The drive that extends a robot's arm hangs in the top of its tubular column. This part holds the drive's pieces in line and joins them to the column. Datum: the reducer's seat, depths downward.
- Reducer: body Ø54 to 26 deep; flange Ø74 above, eight M3 screws on Ø64 from 22.5°.
- Motor stator: Ø50 × 8, lower face at 44.5, bonded; windings Ø46.8.
- Resolver cup from below: face at 68, pilot Ø53.96 × 14.5, four M3 on Ø60 at 45°.
- Column tube: top at 12, Ø90, mouth Ø76 × 4, then Ø75; eight M3 threads on Ø82 from 22.5°, Ø4 dowel hole at 180°.
- Column head above: Ø90, same screws and dowel.
- A switch lead, Ø2.5 with a 6 × 5 plug, passes at 45° outside the motor.
- Torque 28 N m from the reducer, 49 N m through the column, 21 N m of tilt.
- 150 a year.

Reducer and stator must share one axis, so their seats are turned in one chucking: Ø54 to 27 deep, then Ø50.05 down to a lip of Ø48.4 that stops the stator at 44.5. Below the lip the bore opens to Ø54 for the resolver cup. The material is 6061-T6, which also leads the motor's heat to the column.

A Ø90 flange, 12 mm thick, is clamped between tube and head by their long screws. A 3 mm spigot centres it in the tube, and one pressed dowel aligns all three pieces. At each of the reducer's eight M3 screws the torque pushes sideways with 28 / (8 × 0.032) = 110 N, which friction under the flange must hold, and the tilt pulls with up to 4 × 21 / (8 × 0.064) = 164 N. At a friction of 0.15 that takes 110 / 0.15 + 164 = 900 N of preload; tightening to 1 N m gives about 1 / (0.2 × 0.003) = 1670 N.

Below the flange the case is Ø67. That leaves a 6.5 mm wall for the cup's threads and a 4 mm gap inside the tube, in which the switch's lead runs. A Ø10 hole through the flange at 45° lets its plug pass while the tube is still off; the tube then covers all of the hole but that gap, which is too narrow for the plug.

The part in CadQuery (millimetres):

```python
"""R motor housing."""

import math
import cadquery as cq

R_GEAR = dict(od=74, flange=7, pcd=64, n=8, body=54, depth=26, length=52.5, bore=14, shaft=18, out=45, out_pcd=34, out_m=3, end=27, end_pcd=20.5)
GEAR_OUT = 19
SMALL_MOTOR = dict(od=50, stack=8, winding=4, gap=35, bore=26, rim=1.6)
R_CUP = dict(flange=66, pcd=60, pilot=54, liner=12, wall=0.5)
STACK_DROP = 4
CUP_DROP = 35.5
R_SEAT_Z, R_CASE_D, HALF_STEP = 665, 67, 22.5  # the R drive hangs in the top of the column, and its reducer's own bearing carries the arm
R_END_Z = R_SEAT_Z + GEAR_OUT + 1 - R_GEAR["length"]
COLUMN_D = 90
SPIGOT_D = 76
SPIGOT_L = 3
TUBE_PCD = 82
TUBE_TOP = R_SEAT_Z - 12
R_HOME_TURN = 45
R_LEAD_R, R_LEAD_D = 38.7, 10
PLAY = 0.04
GLUE = 0.05
TIGHT = 0.02
PITCH = {2: 0.4, 3: 0.5, 4: 0.7, 5: 0.8, 6: 1}
CLEAR = {2: 2.4, 3: 3.4, 4: 4.5, 5: 5.5, 6: 6.6}


def polar(r, turn):
    return r * math.cos(math.radians(turn)), r * math.sin(math.radians(turn))


def bolt_circle(d, count, start=0):
    return [polar(d / 2, start + 360 * k / count) for k in range(count)]


def turned(corners, datum=0):
    """A turned piece, from corners (diameter, height) or (diameter, height, chamfer)."""
    plain = [cq.Vector(c[0] / 2, c[1] - datum) for c in corners]
    points = []
    for k, (corner, here) in enumerate(zip(corners, plain)):
        beside = (plain[k - 1], plain[(k + 1) % len(plain)])
        points += [here + (other - here).normalized() * corner[2] for other in beside] if len(corner) > 2 else [here]
    return cq.Workplane("XZ").polyline(points).close().revolve(360, (0, 0), (0, 1))


def drill_point(d, depth):
    return (d, -depth), (0, -depth - d / 2 * math.tan(math.radians(20)))


def tapped(m, depth):
    core = m - PITCH[m]
    return turned([(0, 0), (m, 0), (m, -depth), (core, -depth), *drill_point(core, depth + 2 * PITCH[m])]).val()


TUBE_SCREWS, TUBE_DOWEL = bolt_circle(TUBE_PCD, 8, HALF_STEP), [(-TUBE_PCD / 2, 0)]

spigot, stator, low, flange = SPIGOT_D - PLAY, SMALL_MOTOR["od"] + GLUE, R_END_Z - CUP_DROP, R_SEAT_Z - TUBE_TOP
shoulder, body, gear_low = R_END_Z - STACK_DROP - SMALL_MOTOR["stack"], R_GEAR["body"], R_SEAT_Z - R_GEAR["depth"] - 1

top = cq.Workplane("XY")
bottom = cq.Workplane(cq.Plane(origin=(0, 0, low - R_SEAT_Z), xDir=(1, 0, 0), normal=(0, 0, -1)))
gear_hole, cup_hole = tapped(3, 6.5), tapped(3, 7.5)

part = turned([(R_CASE_D, low, 0.5), (R_CASE_D, TUBE_TOP - SPIGOT_L), (spigot, TUBE_TOP - SPIGOT_L, 0.5), (spigot, TUBE_TOP), (COLUMN_D, TUBE_TOP, 0.3), (COLUMN_D, R_SEAT_Z, 0.3),
               (body, R_SEAT_Z, 0.5), (body, gear_low), (stator, gear_low, 0.5), (stator, shoulder), (48.4, shoulder), (48.4, shoulder - 2),
               (R_CUP["pilot"], shoulder - 2), (R_CUP["pilot"], low, 0.5)], R_SEAT_Z)
part = part.copyWorkplane(top).pushPoints(TUBE_SCREWS).hole(CLEAR[3], flange)
part = part.copyWorkplane(top).pushPoints(TUBE_DOWEL).hole(4 - TIGHT, flange)
part = part.cut(top.pushPoints(bolt_circle(R_GEAR["pcd"], R_GEAR["n"], HALF_STEP)).eachpoint(lambda loc: gear_hole.moved(loc), True))
part = part.cut(bottom.pushPoints(bolt_circle(R_CUP["pcd"], 4, 45)).eachpoint(lambda loc: cup_hole.moved(loc), True))
# the home switch's plug passes here
part = part.copyWorkplane(top).pushPoints([polar(R_LEAD_R, R_HOME_TURN)]).hole(R_LEAD_D, flange + SPIGOT_L)

result = part
```
